Stacked 34 mm high, these sheets form the stator of a servo motor; 6.8 million are needed a year. The stack surrounds a 23.4 mm ten-pole rotor with 0.3 mm of air, and is bonded into a 36.8 mm frame bore that has a 2.2 mm wide keyway at 150° reaching a radius of 19.7 mm. Twelve windings, each of 78 turns of 0.236 mm wire, must be wound in tight layers, one wire to each pair of neighbouring teeth (0° and 30°, 60° and 90°, and so on to 300° and 330°), and a moulded insulator is pegged on each tooth's end; the field alternates at 250 Hz at rated speed, and the sheets are to be joined by welds that stay below the bonded surface.

Layer winding wants open access to each tooth, yet the rotor wants nearly closed slots. So the twelve teeth are lanced apart up to a 0.5 mm bridge at the rim, with a 0.5 mm hole as hinge. The stack opens for winding and closes again; the twelfth joint is cut through and welded. That cut is at 345°, between two pairs: at 315°, for one, it would part two teeth that share a wire, and in the open row these would lie at opposite ends, about 100 mm apart.

M400-50A sheet, 0.5 mm thick, limits eddy currents. A progressive die suits millions of pieces.

Teeth are 3.2 mm wide. The back is 1.6 mm deep at the joints, half a tooth, because a tooth's flux divides both ways; the hinge hole takes 0.5 mm of it. Slot mouths are 1.6 mm, and the bore is 24 mm.

The outside is 36.76 mm, leaving 0.04 mm for adhesive, and a 2 mm key enters the frame's keyway. Twelve grooves, 0.3 mm deep, keep the weld seams below the seat. One is for the cut joint, which is welded after winding, and the other eleven are for the teeth, which are welded before it. The twelfth tooth, at 150°, is welded along the key's top, which has 0.4 mm of room in the keyway. With seams on only every second tooth, the sheets of the six between would be held by their hinges alone while the stack is open. A 1.4 × 1 mm hole behind each tooth takes the insulator's peg.

The part in CadQuery (millimetres):

```python
"""Lamination. Twelve teeth, sheared apart up to a thin hinge at the rim. The stack is opened into a row and wound in layers, then closed on a mandrel and welded at its seam."""

import math
import cadquery as cq

STATOR_D, STATOR_BORE, STACK_PLAY = 36.8, 24, 0.04  # the stack is bonded in: the frame's wall, 0.8 at its thinnest, bears no shrink fit
SHEET_T = 0.5
SLOTS, TOOTH_W, TIP_U, BACK_U, SLOT_MOUTH, SLOT_R = 12, 3.2, 12.5, 16.2, 1.6, 0.3
HALF_PITCH = 180 / SLOTS
HINGE_T, HINGE_HOLE, SLIT_W, SEAM_ANGLE = 0.5, 0.5, 0.02, 345  # eleven joints bend at the rim; the twelfth, between two pairs of teeth, is cut through, and welded shut
KEY_ANGLE = 150
KEY_W = 2
KEY_TOP = 19.3
WELD_R, WELD_DEEP = 0.5, 0.3  # grooves that keep the stack's seams below its seat
CAP_PEG_U = 16.8
CAP_PEG_HOLE = (1.4, 1)


def polar(r, angle):
    return r * math.cos(math.radians(angle)), r * math.sin(math.radians(angle))


def slope(length, angle):
    return length * math.tan(math.radians(angle))


def turned(body, angle):
    return body.rotate((0, 0, 0), (0, 0, 1), angle)


TOOTH_ANGLES = [360 * k / SLOTS for k in range(SLOTS)]
JOINT_ANGLES = [a + HALF_PITCH for a in TOOTH_ANGLES]
HINGE_ANGLES = [a for a in JOINT_ANGLES if a != SEAM_ANGLE]
STACK_R = (STATOR_D - STACK_PLAY) / 2
HINGE_R = STACK_R - HINGE_T - HINGE_HOLE / 2


def across_slot(points):
    """Points on a tooth's flank, followed by their images on the next tooth's."""
    c, s = polar(1, 2 * HALF_PITCH)
    return [*points, *[(c * u + s * v, s * u - c * v) for u, v in reversed(points) if abs(v - slope(u, HALF_PITCH)) > 1e-6]]


def slot_points():
    """One slot, from its mouth inside the bore round to its mouth again."""
    edge = SLOT_MOUTH / 2 / math.cos(math.radians(HALF_PITCH))
    mouth = STATOR_BORE / 2 - 1.5
    return across_slot([(mouth, slope(mouth, HALF_PITCH) - edge), (TIP_U, slope(TIP_U, HALF_PITCH) - edge), (TIP_U, TOOTH_W / 2),
                        (BACK_U, TOOTH_W / 2), (BACK_U, slope(BACK_U, HALF_PITCH))])


def lamination_rim():
    """The sheet's outside, with its key and a groove for each weld seam but the one along the key's top."""
    grooves = [a for a in TOOTH_ANGLES if a != KEY_ANGLE] + [SEAM_ANGLE]
    key = (
        cq.Workplane("XY")
        .center(KEY_TOP - 1, 0)
        .rect(2, KEY_W)
        .extrude(SHEET_T)
        .edges("|Z")
        .fillet(SLOT_R)
    )
    return (
        cq.Workplane("XY")
        .circle(STACK_R)
        .extrude(SHEET_T)
        .union(turned(key, KEY_ANGLE))
        .pushPoints([polar(STACK_R + WELD_R - WELD_DEEP, a) for a in grooves])
        .circle(WELD_R)
        .cutBlind(SHEET_T)
    )


slot = cq.Workplane("XY").polyline(slot_points()).close().extrude(SHEET_T).edges("|Z").fillet(SLOT_R)
hinge = (
    cq.Workplane("XY")
    .box(HINGE_R - TIP_U, SLIT_W, SHEET_T, centered=(False, True, False))
    .translate((TIP_U, 0, 0))
    .union(cq.Workplane("XY").center(HINGE_R, 0).circle(HINGE_HOLE / 2).extrude(SHEET_T))
)
seam = cq.Workplane("XY").box(STATOR_D, SLIT_W, SHEET_T, centered=(False, True, False))

sheet = lamination_rim().cut(cq.Workplane("XY").circle(STATOR_BORE / 2).extrude(SHEET_T))
for angle in TOOTH_ANGLES:
    sheet = sheet.cut(turned(slot, angle))
sheet = sheet.cut(
    cq.Workplane("XY").polarArray(CAP_PEG_U, 0, 360, SLOTS).slot2D(*CAP_PEG_HOLE).extrude(SHEET_T)
)
for angle in HINGE_ANGLES:
    sheet = sheet.cut(turned(hinge, angle))
sheet = sheet.cut(turned(seam, SEAM_ANGLE))

result = sheet
```
